For a water outlet held in the hand we need the front half of the case. Heights are from the steel outlet's lower face, depths from its axis.

The outlet is 36 mm wide with a 26 mm neck at heights 8.4 to 11.8. It also has a hole in its front, 4.6 wide and 4.5 deep, at 15.5. Hold it there against 0.4 N·m.

The rear half meets you along (height: behind axis, half width): 8.5: 1, 21.5; 30.5: 1, 21; 65.5: 1, 22.5; 83.5: 3, 25.5; 99.5: 8, 30; 130.5: 22, 34.5; 170.5: 44, 36.5; 201.5: 61, 35.5. Its 2.2 mm tapping screws enter 6 mm deep at x ±14.5, height 67.5, and x ±24, height 192.5.

A keypad panel 115 mm long, 63 wide above and at mid-length, 48 below, each side one arc, and 1.6 thick must lie just below your face, with its circuit board (54 × 98 mm, tapering to 40 wide over its lowest 44) going in from outside. The face leans back 30° and passes 48 mm behind the axis at height 201.5. Splashes; 2,000 a year.

The display and keys want a flat face leaning back 30°, and the hand wants an upright grip. The front surface blends from one into the other. Injection-moulded ABS follows that shape. The outside and the panel's recess draw forward, the inside backward.

The wall is 2.5 mm at the grip. Under the keypad it grows to about 3.8 mm square to the face, because the panel's recess takes 2 mm of it. The recess is 0.3 mm larger than the panel all round. Inside it a ledge remains for bonding, 2.5 mm under the panel's sides and wider at the top. The opening within lets the board pass from outside, so the case can be closed first and the bonded panel then shuts the face against splashes. At the seam the halves only butt, and screws 125 mm apart would not keep splashes out of a bare joint. So a 1 mm bead of neutral-cure silicone is laid along the front half's edge as the case is closed, and round each screw's pilot hole, since water can also come in past the screws. Spread over the 2.5 mm edge, the bead fills a gap of 0.3 mm. To open the case again, it has to be cut.

At the bottom, the floor reaches into the outlet's neck, and a 4.3 mm pin enters its side hole to stop it turning. The floor's hole is 0.2 mm wider than the neck, so a bead of the same silicone goes round the neck before the outlet is laid in. Four 6 mm bosses end at the seam. Their 1.85 mm pilot holes are about 8 mm deep, so the screws never bottom.

The part in CadQuery (millimetres):

```python
"""Front shell. The outlet's lower face is at z = 254.5 and its axis at x = 0, y = -158; the front looks toward -Y.
A 1 mm bead of silicone seals the flat seam and rings the pilot holes and the outlet's neck."""

import math
import cadquery as cq

Y, Z = cq.Vector(0, 1, 0), cq.Vector(0, 0, 1)
SIDES = (-1, 1)
SHELL, TILT, GRIP_Z, HEAD_Z, GRIP_FRONT, SPOUT_Y = 2.5, 30, 263, 456, -180, -158
FACE = cq.Plane((0, -110, HEAD_Z), (1, 0, 0), (0, -math.cos(math.radians(TILT)), math.sin(math.radians(TILT))))
HANDSET = [  # z, half width, seam, radius in front
    (GRIP_Z, 21.5, -157, 14), (285, 21, -157, 15), (320, 22.5, -157, 12), (338, 25.5, -155, 8),
    (354, 30, -150, 4.5), (385, 34.5, -136, 4), (425, 36.5, -114, 4), (HEAD_Z, 35.5, -97, 4)]
SHELL_SCREWS = [(s * x, z) for x, z in ((14.5, 322), (24, 447)) for s in SIDES]
PANEL_TOP, PANEL_END, PANEL_HALF, PANEL_T, PANEL_SUNK = -5, -120, (31.5, 31.5, 24), 1.6, 0.4  # on the face, from its upper edge
OUTLET_Z = 254.5
OUTLET_D = 36
NECK_D = 26
KEYING_Z = 15.5
KEYING = (4.6, 4.5)


def slope(degrees):
    return math.tan(math.radians(degrees))


def peg(at, way, d, length, draft=0):
    """A round peg or hole, which narrows by its draft."""
    at = cq.Vector(*at)
    if draft:
        return cq.Solid.makeCone(d / 2, d / 2 - length * slope(draft), length, at, way)
    return cq.Solid.makeCylinder(d / 2, length, at, way)


def ease(rows, at):
    """The row at a place between the rows of a table, on curves that never overshoot them."""
    rates = [[(v - u) / (b[0] - a[0]) for u, v in zip(a, b)] for a, b in zip(rows, rows[1:])]
    leans = [rates[0], *([2 * p * q / (p + q) if p * q > 0 else 0 for p, q in zip(a, b)] for a, b in zip(rates, rates[1:])), rates[-1]]
    k = sum(row[0] < at for row in rows[1:-1])
    h = rows[k + 1][0] - rows[k][0]
    t = (at - rows[k][0]) / h
    return [(1 + 2 * t) * (1 - t) ** 2 * a + t * t * (3 - 2 * t) * b + t * (1 - t) * h * ((1 - t) * p - t * q)
            for a, b, p, q in zip(rows[k], rows[k + 1], leans[k], leans[k + 1])][1:]


def handset_row(z):
    """Half width, front, seam and corner radius at a height. The flat face blends into the upright grip."""
    half, seam, r_front = ease(HANDSET, z)
    face = FACE.origin.y - (HEAD_Z - z) * slope(TILT)
    return half, GRIP_FRONT + 2 * math.log1p(math.exp((face - GRIP_FRONT) / 2)), seam, r_front


def handset_body(inset=0):
    """The half in front of the seam; a room reaches 1 past the seam."""
    rows, wires = 36, []
    for k in range(rows + 1):
        z = GRIP_Z + inset + (HEAD_Z - GRIP_Z - 2 * inset) * k / rows
        half, front, seam, r = handset_row(z)
        # the wall thickens under the keypad
        y = front + inset * (1 + 0.75 / (1 + math.exp((335 - z) / 5)))
        half, r, start = half - inset, max(r - inset, 1.5), seam + bool(inset)

        def at(x, v):  # draft at both ends
            return cq.Vector(x, v, z + abs(v - start) * slope(1) * (1 - 2 * k / rows) ** 9)

        knee = y + min(r, abs(y - seam) - 1)
        x = half - abs(knee - start) * slope(2)
        edges = [cq.Edge.makeLine(at(half, start), at(x, knee)),
                 cq.Edge.makeBezier([at(x, knee), at(x - 0.02 * r, 0.45 * knee + 0.55 * y), at(x - 0.45 * r, y), at(x - r, y)])]
        wires.append(cq.Wire.assembleEdges([
            cq.Edge.makeLine(at(-half, start), at(half, start)), *edges,
            cq.Edge.makeLine(at(x - r, y), at(r - x, y)), *(e.mirror("YZ") for e in edges)]))
    body = cq.Workplane(obj=cq.Solid.makeLoft(wires))
    if inset:
        return body
    ends = [e for end in ("<Z", ">Z") for e in body.faces(end).edges("not >Y").vals()]
    return body.newObject(ends).fillet(3)


def seam_at(z):
    return handset_row(z)[2]


def panel_outline(grown=0, top=PANEL_TOP, down=0):
    x0, y0 = PANEL_HALF[0] + grown, top + grown
    x1, y1 = PANEL_HALF[1] + grown, (PANEL_TOP + PANEL_END) / 2 - down
    x2, y2 = PANEL_HALF[2] + grown, PANEL_END - grown - down
    outline = (
        cq.Workplane("XY")
        .moveTo(x0, y0)
        .threePointArc((x1, y1), (x2, y2))
        .lineTo(-x2, y2)
        .threePointArc((-x1, y1), (-x0, y0))
        .close()
        .val()
    )
    return outline.fillet2D(4 + grown, outline.Vertices())


def panel_seat():
    """The keypad's recess, and the window through which its board goes in; both draw toward the front."""
    floor = FACE.location * cq.Location(cq.Vector(0, 0, -PANEL_SUNK - PANEL_T))
    recess = cq.Solid.makeLoft([
        panel_outline(0.3 + high / 30, down=high * slope(TILT)).moved(floor * cq.Location(cq.Vector(0, 0, high)))
        for high in (0, 3)])
    window = cq.Solid.extrudeLinear(panel_outline(-2.5, PANEL_TOP - 7).moved(floor), [], Y * 3.2)
    return cq.Workplane(obj=recess).union(cq.Workplane(obj=window))


def make_front_shell():
    # Bosses, outlet hole and keying pin
    pin_at = (0, SPOUT_Y - (OUTLET_D / 2 - 4), OUTLET_Z + KEYING_Z)
    bosses = [peg((x, seam_at(z) + 4, z), -Y, 6, 40, -0.6) for x, z in SHELL_SCREWS]
    room = handset_body(SHELL).val().cut(*bosses, peg(pin_at, -Y, KEYING[0] - 0.3, 12, -0.6))
    shell = (
        handset_body()
        .cut(cq.Workplane(obj=room))
        .cut(cq.Workplane(obj=peg((0, SPOUT_Y, GRIP_Z - 1), Z, NECK_D + 0.2, 5)))
        .cut(panel_seat())
    )
    for x, z in SHELL_SCREWS:
        shell = shell.cut(cq.Workplane(obj=peg((x, seam_at(z) + 2, z), -Y, 1.85, 10.2, 0.6)))
    return shell


result = make_front_shell()
```
